We need 8,000 sliding vanes a year, two for the second stage of each vacuum pump.

The rotor is steel, 55.92 mm across, and turns at 1,450 rpm in a 64 mm iron bore whose centre lies 4 mm below the shaft axis. Each vane slides in a radial slot 6 mm wide, its floor 8 mm from the axis. The stage is 17 mm long between flat iron plates.

Two coil springs, 3.8 mm outside, pass through the rotor and push the opposite vanes apart with about 11 N together. They stand 4.25 and 12.75 mm from the rear plate. The gas pushes sideways with up to 1.4 bar.

The pump runs day and night in oil at about 70 °C. At a cold start the oil is scarce, an estimated 5 cm³ a minute.

The tip rubs on iron at π × 0.064 × 1,450 / 60 = 4.9 m/s, at times with little oil. Phenolic laminate does not seize on iron as a steel vane could. It is milled from sheet.

- **Height:** 19.5 mm. At the top of the bore 28 − 8 = 20 mm is free, so 0.5 mm remains under the vane. At the bottom 8 mm stands out and 11.5 stays guided.
- **Thickness:** 5.92 mm, which slides in the slot with 0.08 mm of play. Gas on the part outside gives 0.14 × 8 × 17 = 19 N, and 19 × 4 / (17 × 5.92² / 6) = 0.8 N/mm² at the slot's mouth.
- **Length:** 16.92 mm. The 0.04 mm at each end allows for laminate growing more than iron.
- **Tip:** fully round, because the bore is off centre and the line of contact wanders about 0.4 mm to each side.
- **Spring seats:** two 4 mm holes, 5 mm deep, in the inner edge.

The model, in build123d:

```python
"""Short vane."""

from collections import namedtuple
from math import radians, tan
from build123d import *

Holes = namedtuple("Holes", "kind d depth points level out pitch", defaults=("+Z", 0))
Groove = namedtuple("Groove", "width depth start end level out", defaults=("+Z",))
Band = namedtuple("Band", "corners level out")  # an O-ring's groove round clockwise (x, y, radius) corners
WAYS = {"+X": (1, 0, 0), "-X": (-1, 0, 0), "+Y": (0, 1, 0), "-Y": (0, -1, 0), "+Z": (0, 0, 1), "-Z": (0, 0, -1)}
COARSE = {4: 0.7, 5: 0.8, 6: 1, 8: 1.25}
UP, DOWN = (Align.CENTER, Align.CENTER, Align.MIN), (Align.CENTER, Align.CENTER, Align.MAX)
CUT = Mode.SUBTRACT
RING_W = 2.5
RING_DEPTH = 1.5
SEAT_LEAD = 0.8
SEAT_ANGLE = 30
FIRST_L = 50
SECOND_L = 17
VANE_T = 5.92
VANE_H = 19.5
VANE_PLAY = {FIRST_L: 0.07, SECOND_L: 0.04}  # at each end, cold: the laminate grows more than the iron
SPRING_HOLE, SPRING_SEAT = 4, 5


def spot(point, level, out):
    """A point of a face, in space."""
    k = "XYZ".index(out[1])
    return Vector(*point[:k], level, *point[k:])


def pilot(h):
    """Diameter and depth of the hole that is drilled first."""
    pitch = h.pitch or COARSE.get(h.d, 0)
    return {"tap": (round(h.d - pitch, 2), h.depth + 2 * pitch), "ream": (h.d - 0.2, h.depth + 1)}.get(h.kind, (h.d, h.depth))


def machine(cuts):
    """Cuts holes and grooves into the part that is being built."""
    for c in cuts:
        if isinstance(c, Band):
            add(Pos(0, 0, c.level) * swept(c.corners, Face.make_rect(2 * RING_DEPTH, RING_W)), mode=CUT)
            continue
        if isinstance(c, Groove):
            a, b = Vector(c.start), Vector(c.end)
            with BuildSketch(Plane.XY.offset(c.level)) as slot:
                SlotCenterPoint((a + b) / 2, b, c.width)
            extrude(slot.sketch, -c.depth * WAYS[c.out][2], mode=CUT)
            continue
        with Locations(*[Plane(spot(p, c.level, c.out), z_dir=WAYS[c.out]) for p in c.points]):
            if c.kind == "ring":
                add(Pos(0, 0, -c.depth) * ring(c.d - 2 * RING_W, c.d, c.depth), mode=CUT)
            else:
                for d, depth in {(c.d, c.depth), pilot(c)}:
                    Cylinder(d / 2, depth, align=DOWN, mode=CUT)
            if c.kind == "seat":
                Cone(c.d / 2, c.d / 2 + SEAT_LEAD * tan(radians(SEAT_ANGLE)), SEAT_LEAD, align=DOWN, mode=CUT)


def cornered(corners):
    """A face within clockwise (x, y, radius) corners."""
    with BuildSketch() as s:
        Polygon(*[c[:2] for c in corners[::-1]], align=None)
        for x, y, r in corners:
            fillet(s.vertices().sort_by_distance((x, y, 0))[0], r)
    return s.sketch


def swept(corners, section):
    """A section led once round an outline."""
    path = cornered(corners).wire()
    with BuildPart() as p:
        sweep(Plane(path @ 0, (0, 0, 1), path % 0) * section, path)
    return p.part


def spring_places(length):
    return length / 4, 3 * length / 4


def vane_holes(length):
    return [Holes("flat", SPRING_HOLE, SPRING_SEAT, [(0, z) for z in spring_places(length)], -VANE_H, "-X")]


def ring(bore, outside, length):
    with BuildPart() as p:
        Cylinder(outside / 2, length, align=UP)
        Hole(bore / 2)
    return p.part


length = SECOND_L

with BuildPart() as p:
    with BuildSketch(Plane.XY.offset(VANE_PLAY[length])), Locations((-VANE_T / 2, 0)):
        Circle(VANE_T / 2)
        Rectangle(VANE_H - VANE_T / 2, VANE_T, align=(Align.MAX, Align.CENTER))
    extrude(amount=length - 2 * VANE_PLAY[length])
    machine(vane_holes(length))

result = p.part
```
